Upper half of a drone's nose, over its avionics. Origin: aircraft centre at arm height; x across, y backward, z up.

- Frame beam: y −250 to −220, z ±45, crossing the back, with foam that needs a 2 mm gap in front and on top.
- Lower half: meets you at z −20, outline 370 mm wide, front at y −451.
- Four M4 pillars rise to z 40 at x ±158, y −304 and x ±62, y −398. They hold the cover.
- Camera: lens at x 0, y −445, z 3, behind a flat pane glued inside.
- Two light bars, either side of the camera at z 9. Each has an 86 × 11 mm rim that stays outside, and a 73 × 6 mm body that reaches 12 mm in behind it.
- Two satellite antennas, 44 mm across on M8 studs, at x ±168, y −260, seated level at z 66 with open sky.

Wiring reaches z 45. Sun, rain and hose spray. 60 a year, so few moving tool parts.

ASA keeps its strength and colour in sun, and a moulding gives the closed, faceted shell in one piece. The wall is 2.5 to 2.7 mm where it stands upright or lies level, and up to 3.7 mm on the roof's slopes. The shell rises from the seam at z −20 to z 106, narrowing upward so that it leaves the mould. Its back laps over the beam, with the 2 mm gap cut out for the foam.

The camera's window and both lights' openings are all cut straight ahead, although the lights sit on slanting shoulder faces. One slide therefore forms all three, with the 1 mm recesses round them. Openings square to each face would need three slides.

The antennas stand where the roof already slopes away. Each gets a level 28 mm seat in a 45 mm round pocket, with an 8.4 mm hole for its stud.

Four bosses inside come down to z 40 and take melted-in M4 inserts for the pillars. So no screw shows on top, and no screw hole there can let water in.

The part in CadQuery (millimetres):

```python
"""Nose cover."""

import math
import cadquery as cq

DRAFT = 1
SLOPE = math.tan(math.radians(DRAFT))
BAY_X, BAY_Y = 365, 440
FRAME_H = 90
CROSS_W = 30
CROSS_Y = (BAY_Y + CROSS_W) / 2
NOSE_BACK, NOSE_SPLIT, NOSE_WALL, CREASE = -222, -20, 2.5, 2.5
NOSE_ROWS = [(-84, 146, 140, -304, 72, -378, 48, -414), (-70, 166, 162, -318, 84, -398, 57, -432), (-45, 183, 181, -330, 93, -412, 65, -446),
             (-20, 185, 183, -332, 95, -415, 69, -451), (38, 184, 182, -331, 94, -414, 68, -450),
             (51, 180, 177, -324, 96, -400, 68, -431), (58, 177, 172, -296, 98, -326, 68, -420), (88, 159, 155, -268, 100, -280, 70, -368), (106, 150, 148, -246, 102, -248, 76, -272)]
LIGHT_Z = 9
LIGHT_L = 86
LIGHT_H = 11
LIGHT_RIM = 2.5
LIGHT_RECESS, EYE_RECESS, RECESS = (98, 24), 7, 1
EYE_Z, EYE_W, EYE_H = 3, 96, 16
ANTENNA_X, ANTENNA_Y, ANTENNA_Z, ANTENNA_D, ANTENNA_H, ANTENNA_SEAT_D = 168, -260, 66, 44, 39, 28
STUD_HOLE = 8.4
GASKET_GAP = 2
NOSE_SCREWS = [(s * x, y) for s in (-1, 1) for x, y in ((158, -304), (62, -398))]
PILLAR_L = 60
CAMERA_Y = -427
SIDES = (1, -1)


def cones(r1, r2, height, places, way=1):
    """Cones that start with r1 at their places and run up (way 1) or down."""
    cone = cq.Solid.makeCone(r1, r2, height, cq.Vector(0, 0, 0), cq.Vector(0, 0, way))
    return cq.Workplane("XY").pushPoints(places).eachpoint(lambda loc: cone.moved(loc), True, combine=True)


def well(d, depth, places, way=1):
    """A cone that is d across at its place and widens by the draft."""
    return cones(d / 2, d / 2 + depth * SLOPE, depth, places, way)


def outline(corners):
    """A sketch of straight sides; a corner (x, y, r) is rounded."""
    points = [c[:2] for c in corners]
    flat = cq.Sketch().polygon(points + points[:1])
    for x, y, r in corners:
        flat = flat.reset().vertices(cq.selectors.NearestToPointSelector((x, y, 0))).fillet(r)
    return flat.reset()


def rounded(width, height, r):
    return cq.Sketch().rect(width, height).vertices().fillet(r).reset()


def nose_row(z):
    """The plan at height z."""
    a, b = next((pair for pair in zip(NOSE_ROWS, NOSE_ROWS[1:]) if z <= pair[1][0]), NOSE_ROWS[-2:])
    return [u + (v - u) * (z - a[0]) / (b[0] - a[0]) for u, v in zip(a[1:], b[1:])]


def nose_body(wall):
    """The upper half as a solid; with wall, the room inside it. Its facets meet in blended creases."""
    levels = [row[0] for row in NOSE_ROWS if row[0] >= NOSE_SPLIT]
    sections = []
    for z in [levels[0], *[crease + step for crease in levels[1:-1] for step in (-CREASE, CREASE)], levels[-1]]:
        back, sx, sy, ix, iy, rx, ry = nose_row(z)
        half = [(back - wall, NOSE_BACK - wall - abs(z - NOSE_SPLIT) * SLOPE, 4), (sx - wall, sy + wall / 2, 14), (ix - wall / 2, iy + wall, 8), (rx - wall / 2, ry + wall, 10)]
        section = outline(half + [(-x, y, r) for x, y, r in half[::-1]])
        sections.append(section.moved(cq.Location((0, 0, z - wall))))
    return cq.Workplane("XY").placeSketch(*sections).loft(ruled=True)


def light_place(side):
    """On the floor of the recess in the shoulder's front face, z outward."""
    def ends(z):
        _, sx, sy, ix, iy, _, _ = nose_row(z)
        return cq.Vector(side * ix, iy, z), cq.Vector(side * sx, sy, z)

    (a, b), (above, _) = ends(LIGHT_Z), ends(LIGHT_Z + 1)
    out = ((b - a).cross(above - a) * side).normalized()
    return cq.Plane((a + b) * 0.5 - out * RECESS, b - a, out)


BEAM_FRONT = -CROSS_Y - CROSS_W / 2


def beam_room():
    """The cross beam passes through the back of both halves."""
    return (
        cq.Workplane("XY")
        .box(2 * BAY_X, GASKET_GAP - BEAM_FRONT, FRAME_H + 2 * GASKET_GAP, centered=(True, False, True))
        .translate((0, BEAM_FRONT - GASKET_GAP, 0))
    )


ANTENNAS = [(s * ANTENNA_X, ANTENNA_Y, ANTENNA_Z) for s in SIDES]
PILLARS = [(x, y, NOSE_SPLIT + PILLAR_L) for x, y in NOSE_SCREWS]


def eye(margin):
    half = [(EYE_W / 2 + 2 * margin, EYE_Z + EYE_H / 2 + margin, 2), (EYE_W / 2 - 14 + margin / 2, EYE_Z - EYE_H / 2 - margin, 4)]
    return half + [(-x, z, r) for x, z, r in half[::-1]]


def cover_body(inset):
    """The upper half with the antennas' seats, walled where they cut into the slope; with inset, the room inside it."""
    seats = [(x, y, z - inset) for x, y, z in ANTENNAS]
    return (
        nose_body(inset)
        .union(well(ANTENNA_SEAT_D - 2 * inset, ANTENNA_Z - FRAME_H / 2 + 8 - inset, seats, -1))
        .cut(well(ANTENNA_D + 1 + 2 * inset, ANTENNA_H + 10, seats))
    )


def nose_windows():
    """What the camera's window, the two lights' openings and the recesses round them take away, all straight ahead."""
    windows = cq.Workplane("XZ", origin=(0, CAMERA_Y, 0)).placeSketch(outline(eye(0))).extrude(80)
    windows = windows.union(
        cq.Workplane("XZ", origin=(0, nose_row(EYE_Z)[-1] + RECESS, 0)).placeSketch(outline(eye(EYE_RECESS))).extrude(40)
    )
    for place in map(light_place, SIDES):
        recess = rounded(*LIGHT_RECESS, 6).moved(place.location).faces().val()
        windows = windows.union(cq.Workplane(obj=cq.Solid.extrudeLinear(recess, cq.Vector(0, -140, 0))))
        along = place.xDir * (LIGHT_L - 2 * LIGHT_RIM)
        start = place.origin.y + abs(along.y) / 2 + 2 * NOSE_WALL
        windows = windows.union(
            cq.Workplane("XZ", origin=(place.origin.x, start, LIGHT_Z))
            .placeSketch(rounded(abs(along.x), LIGHT_H - 2 * LIGHT_RIM + 0.6, 2))
            .extrude(170)
        )
    return windows


bosses = (
    well(9.5, FRAME_H, PILLARS)
    .cut(cq.Workplane("XY").pushPoints(PILLARS).circle(5 / 2).extrude(8.5))
    .cut(cones(2.4, 1.2, FRAME_H, PILLARS))
)
room = cover_body(NOSE_WALL).cut(bosses)
cover = (
    cover_body(0)
    .cut(room)
    .cut(beam_room())
    .cut(nose_windows())
    .cut(cq.Workplane("XY").pushPoints(ANTENNAS).circle(STUD_HOLE / 2).extrude(-2 * NOSE_WALL))
)

result = cover
```
